Under the heel of an exoskeleton, a 4 mm hardened pin slides up into a metal bracket at every step. A small collar round the pin has to hold the top of its rubber boot and seat its return spring. Depths count down from the bracket's lower edge, against which the spring presses the collar.

The pin has a 7.5 mm head at 11 mm depth, which rises by 5.2 mm. The spring is 6 mm outside, of 0.4 mm wire, and stands 10 mm long on that head at rest. It pushes with 2 to 3 N. The boot ends in a lip of 8.6 mm inside diameter, from 1.0 to 2.6 mm deep, and below the lip its neck is 10 mm inside. It must snap on by hand and stay on.

Rain, mud and no grease. 200 a year.

With the pin's head at 11 mm and a 10 mm spring, 1 mm is left for the collar's roof. The pin passes it through a reamed 4.05 mm hole, close enough to wipe grit off. Acetal runs dry on hardened steel, and turns cleanly at this size.

Below the roof a skirt with a 6.4 mm bore surrounds the spring and keeps it central. The skirt ends at 3.6 mm. The pin's head rises to 5.8, so 2.2 mm stays free.

Outside, a groove of 8.6 mm diameter takes the boot's lip, with an 11 mm flange above it and a 10 mm land below. The wall behind the groove is (8.6 − 6.4) / 2 = 1.1 mm. A 0.3 mm chamfer at the bottom helps the lip over the land. Nothing fastens the collar: the spring's 2 N or more holds it against the bracket.

The part in OpenSCAD (millimetres):

```openscad
// Trigger wiper. Z points up, and the bracket's lower edge lies at Z = 12.5, so a depth is 12.5 - Z.

$fn = 96;

// the collar for its boot: bore and thickness, and the skirt's bore round the spring
WIPER = [4.05, 1];
WIPER_SKIRT = 6.4;

// diameter, from, to
BOOT_COLLAR = [10, 8.9, 12.5];
BOOT_GROOVE = [8.6, 9.9, 11.5];

// The outside of a boot's collar, from below up to that height.
function collar(top) =
    let (r = BOOT_COLLAR[0] / 2, low = BOOT_COLLAR[1],
         groove = BOOT_GROOVE[0] / 2, start = BOOT_GROOVE[1], end = BOOT_GROOVE[2])
    [
        [r - 0.3, low],
        [r, low + 0.3],
        [r, start],
        [groove, start],
        [groove, end],
        [r + 0.5, end],
        [r + 0.5, top]
    ];

WIPER_PROFILE = concat(
    [[WIPER_SKIRT / 2, BOOT_COLLAR[1]]],
    collar(BOOT_COLLAR[2]),
    [
        [WIPER[0] / 2, BOOT_COLLAR[2]],
        [WIPER[0] / 2, BOOT_COLLAR[2] - WIPER[1]],
        [WIPER_SKIRT / 2, BOOT_COLLAR[2] - WIPER[1]]
    ]
);

module wiper() {
    rotate_extrude()
        polygon(WIPER_PROFILE);
}

wiper();
```
